Two belt drives in a robot's wrist each need a driven pulley on the input of a gear reducer. Take the reducer's mounting face as zero, outward positive. A round hub of 22.96 mm stands out to 5.5 mm, with four M3 threads round it on a 29 mm circle. The belt is a 3 mm pitch GT3, 6 mm wide. The driving pulley, 138 mm away, has 48 teeth and a flange on the belt's inner side only; we want a ratio of 1 to 1. A fixed seal carrier ends half a millimetre below zero, and a cover lies at 10 mm. Peak torque is 3 N m, with the reducer's own losses, and top speed 5,500 rpm. The space is dry and closed. That makes 3,000 pulleys a year.

A ratio of 1 to 1 means 48 teeth, 45.1 mm over the tips. At 3 N m the belt pulls with only 3 / 0.0229 = 131 N, so light 6061-T6 is enough, and low inertia helps at 5,500 rpm. I turn the blank and mill the grooves from the open inner end, with a 1.5 mm end mill that follows their outline. GT3 teeth are rounded, so a plain 2 mm slot won't do: its edges would bite into the tooth's root, which is 2.3 mm wide, and halfway down, where the tooth measures 1.6 mm, it would leave 0.4 mm of play. Each groove therefore follows the tooth's own arcs with about 0.05 mm to spare. It is 1.18 mm deep, with a floor of 0.9 mm radius, bowed flanks and a rounded mouth. The belt maker's 3MGT groove form for 48 teeth has the last word, so I lay this outline over it before the first pulley is milled.

The pulley is 8.5 mm thick, which leaves 1.5 mm to the cover. It has a single flange, 0.8 mm thick, on the outer side. The driving pulley guards the inner side, so together they hold the belt both ways.

A 23 mm bore centres it on the hub. The front is dished to a web of 4.7 mm, so the four M3 heads sit below the rim and clear of the cover.

The part in FreeCAD (millimetres):

```python
"""Reducer pulley."""

import math
import FreeCAD as App
import Part
from FreeCAD import Vector

CLEAR = {3: 3.4, 4: 4.5, 5: 5.5, 6: 6.6, 8: 9, 10: 11, 12: 13.5, 16: 18}


def polar(r, angle):
    return r * math.cos(math.radians(angle)), r * math.sin(math.radians(angle))


def spaced(count, first=0):
    return [first + 360 * k / count for k in range(count)]


BELT_PITCH, BELT_SMALL, BELT_LAND = 3, 48, 0.38  # 420-3MGT-6
# half a 3MGT groove for 48 teeth, from mouth to floor: (depth under the tip, half width), on arcs of 0.25, 1.57 and 0.9
GT3_GROOVE = [(0.022, 1.203), (0.078, 1.032), (0.234, 0.942), (0.446, 0.895), (0.649, 0.819), (1.177, 0)]

CHEEK_PULLEY_T = 8.5
CAM_HUB = 23
CAM_CIRCLE = 29


def broken(profile, size=0.5):
    """A profile (r, z), given anticlockwise, with a lead-in chamfer on each square outside corner."""
    points = []
    for before, here, after in zip(profile[-1:] + profile[:-1], profile, profile[1:] + profile[:1]):
        corner = Vector(here[0], here[1], 0)
        a, b = Vector(before[0], before[1], 0) - corner, Vector(after[0], after[1], 0) - corner
        if a.cross(b).z < 0:
            for side in (a, b):
                point = corner + side * (size / side.Length)
                points.append((point.x, point.y))
        else:
            points.append(here)
    return points


def turned(profile):
    """A profile (r, z) revolved about z."""
    points = [Vector(r, 0, z) for r, z in profile]
    face = Part.Face(Part.makePolygon(points + points[:1]))
    return face.revolve(Vector(0, 0, 0), Vector(0, 0, 1), 360)


def pulley_grooves(tip, angles, low, high):
    rim = [Vector(tip - deep, half, low) for deep, half in GT3_GROOVE + [(deep, -half) for deep, half in GT3_GROOVE[-2::-1]]]
    mouth = [rim[-1], Vector(tip + 1, rim[-1].y, low), Vector(tip + 1, rim[0].y, low), rim[0]]
    edges = [Part.Arc(*rim[k:k + 3]).toShape() for k in range(0, len(rim) - 1, 2)]
    edges += [Part.LineSegment(a, b).toShape() for a, b in zip(mouth, mouth[1:])]
    groove = Part.Face(Part.Wire(edges)).extrude(Vector(0, 0, high - low))
    return [groove.rotated(Vector(0, 0, 0), Vector(0, 0, 1), angle) for angle in angles]


CHEEK_PULLEY_R = BELT_SMALL * BELT_PITCH / math.tau - BELT_LAND
CHEEK_FLANGE_T, CHEEK_WEB = 0.8, 4.7
CHEEK_FLANGE_R = 24.5
REDUCER_PULLEY_PROFILE = broken([
    (CHEEK_PULLEY_R, 0),
    (CHEEK_PULLEY_R, CHEEK_PULLEY_T - CHEEK_FLANGE_T),
    (CHEEK_FLANGE_R, CHEEK_PULLEY_T - CHEEK_FLANGE_T),
    (CHEEK_FLANGE_R, CHEEK_PULLEY_T),
    (18.5, CHEEK_PULLEY_T),
    (18.5, CHEEK_WEB),
    (CAM_HUB / 2, CHEEK_WEB),
    (CAM_HUB / 2, 0),
], 0.3)
low = -1
high = CHEEK_PULLEY_T - CHEEK_FLANGE_T
groove_angles = spaced(BELT_SMALL, 90 + 180 / BELT_SMALL)

# the seam of the revolved faces lies in a groove, so that no tooth is split
pulley = turned(REDUCER_PULLEY_PROFILE).rotated(Vector(0, 0, 0), Vector(0, 0, 1), groove_angles[0])
pulley = pulley.cut(pulley_grooves(CHEEK_PULLEY_R, groove_angles, low, high))

holes = [Part.makeCylinder(CLEAR[3] / 2, CHEEK_WEB + 2, Vector(*polar(CAM_CIRCLE / 2, angle), -1)) for angle in spaced(4)]
pulley = pulley.cut(holes)

result = pulley.removeSplitter()
Part.show(result)
```
